Two of these lugs hang the brush deck of an indoor sweeping robot under its 4 mm steel base plate. The pivot axis lies 29 mm below the plate's underside, and a slot 20.2 mm long can be cut in the plate straight above it, as wide as the lug needs. A bought shoulder screw forms the pivot: its 10 mm shoulder bears on the lug's outer face, and its M8 thread is 13 mm long; another bracket stands inboard, 14.5 mm from that outer face. If one end of the deck catches on a sill, the wheels push about 250 N fore and aft through one pivot. We need 600 a year.

The screw decides the thickness. In 10 mm plate the M8 thread holds over 1.25 diameters, and the lug leaves 4.5 mm to the inboard bracket. A nut would not fit there; the screw's end stands out 3 mm and clears by 1.5.

S235 is laser-cut, tapped and welded to the base plate, then powder-coated with it. A plug keeps the powder out of the M8 thread, and its flange keeps it off the outer face where the screw's shoulder bears. The outline widens from 26 mm across at its lower edge to 48 mm at the plate, which gives the weld its length. At that root, 250 N × 29 mm = 7.3 N m makes about 2 MPa, so strength settles nothing here.

A tenon 20 mm long fits into the plate's slot and places the lug without a measuring jig. It is 3 mm high, so it stays below the top of the 4 mm plate. The lower edge lies 13 mm under the axis.

CAD program (FreeCAD, mm):

```python
"""Deck lug, drawn lying flat: the origin is on the pivot axis, +Y points up to the base plate, and Z runs through the thickness."""

import FreeCAD as App
import Part
from FreeCAD import Vector

BASE_Z = 159
DECK_LUG_T = 10
TENON_L = 20
TENON_H = 3
DECK_Z = 130


def rounded(points, radius, t):
    corners = [Vector(x, y, 0) for x, y in points]
    outline = Part.makePolygon(corners + corners[:1])
    solid = Part.Face(outline).extrude(Vector(0, 0, t))
    upright = [e for e in solid.Edges if e.BoundBox.ZLength > t / 2]
    return solid.makeFillet(radius, upright)


def tenoned(plate, middle, level, t):
    """The plate with a tenon for the base plate, on its edge at that level."""
    left, right = middle - TENON_L / 2, middle + TENON_L / 2
    low, top = level - TENON_H, level + TENON_H
    tenon = rounded([(left, low), (right, low), (right, top), (left, top)], 1, t)
    return plate.fuse(tenon).removeSplitter()


high = BASE_Z - DECK_Z

plate = rounded([(-13, -13), (13, -13), (24, high), (-24, high)], 1, DECK_LUG_T)
plate = tenoned(plate, 0, high, DECK_LUG_T)

result = plate.cut(Part.makeCylinder(8 / 2, DECK_LUG_T))  # M8
Part.show(result)
```
